A robot's swinging arm is caught at each end of its travel by a hydraulic shock absorber, M25 x 1.5 and 55 mm long, and this part holds the absorber behind the robot's head plate, its axis parallel to the plate and 33 mm from the back face. One M12 screw comes through the plate and reaches 12.5 mm past that face; round it the plate has a 16 mm bore 3.2 deep, and a 6 mm dowel stands out 6 mm, at 12.5 from the screw in the direction of the push and 10.5 to the left of it, seen from behind the plate. The arm pushes along the absorber with up to 7 kN and comes to rest 27 mm from the screw's axis; 600 are needed a year.

The push acts 33 mm above the foot: 7 kN x 33 mm = 231 N m on a single screw. Tightened to 70 N m, an M12 clamps with about 29 kN, and on half of a 38 mm foot that resists 550 N m before the block tips. The foot's edge begins to open at an estimated 210, which I accept at the absorber's full rating.

A 3 mm pilot locates the block and lengthens the screw's grip to 15.5 mm. I mill it from 7075 because that thread carries everything. The dowel hole is 6.1, since it only stops rotation.

The block is 34 wide and 50 high, which leaves 4.5 mm of wall round the absorber. The screw's hole is blind and flat-bottomed, and ends 2 mm short of the absorber's bore. At 19 mm from the screw, the front face stays clear of the arm.

CAD program (FreeCAD, mm):

```python
"""Stop block."""

import FreeCAD as App
import Part
from FreeCAD import Vector

MID = 53  # working plane, behind the head's front face
LEAD, PLAY = 0.5, 0.04  # lead-in chamfers; what a spigot is under its seat
PITCH = {3: 0.5, 4: 0.7, 5: 0.8, 6: 1, 12: 1.75, 20: 1, 25: 1.5}
DOWEL_D = 6
DOWEL_DEPTH = 6
HEAD_T = 20
ABSORBER_D = 25
ABSORBER_Z = MID - HEAD_T
BLOCK_L, BLOCK_W, BLOCK_H, BLOCK_R = 38, 34, 50, 2.5
BLOCK_PILOT_D = 16
BLOCK_PILOT = 3
BLOCK_DOWEL = (12.5, 10.5)
BLOCK_DOWEL_D = DOWEL_D + 0.1  # the pilot locates the block; the dowel only clocks it
BLOCK_THREAD, BLOCK_CORE = 18.5, 21.5  # M12, blind, with a flat bottom
UP = Vector(0, 0, 1)


def hole(diameter, depth, start, direction=UP):
    return Part.makeCylinder(diameter / 2, depth, start, direction)


def seat(diameter, depth, start, direction=UP, lead=LEAD):
    """A bore with a lead-in."""
    bore = hole(diameter, depth, start, direction)
    return bore.fuse(Part.makeCone(diameter / 2 + lead, diameter / 2, lead, start, direction))


block = Part.makeBox(BLOCK_L, BLOCK_W, BLOCK_H, Vector(-BLOCK_L / 2, -BLOCK_W / 2, 0))
corners = [e for e in block.Edges if abs(e.CenterOfMass.z - BLOCK_H / 2) < 1e-4]
block = block.makeFillet(BLOCK_R, corners)

pilot = Part.makeCylinder((BLOCK_PILOT_D - PLAY) / 2, BLOCK_PILOT, Vector(0, 0, -BLOCK_PILOT))
block = block.fuse(pilot).removeSplitter()
ends = [
    e for e in block.Edges
    if abs(e.CenterOfMass.z + BLOCK_PILOT) < 1e-4 or abs(e.CenterOfMass.z - BLOCK_H) < 1e-4
]
block = block.makeChamfer(LEAD, ends)

pilot_face = Vector(0, 0, -BLOCK_PILOT)
block = block.cut(hole(12, BLOCK_THREAD, pilot_face))
block = block.cut(hole(12 - PITCH[12], BLOCK_CORE, pilot_face))
block = block.cut(seat(BLOCK_DOWEL_D, DOWEL_DEPTH + 1, Vector(*BLOCK_DOWEL, 0), lead=0.3))
block = block.cut(
    hole(ABSORBER_D, BLOCK_L, Vector(BLOCK_L / 2, 0, ABSORBER_Z), Vector(-1, 0, 0))
)

result = block.removeSplitter()
Part.show(result)
```
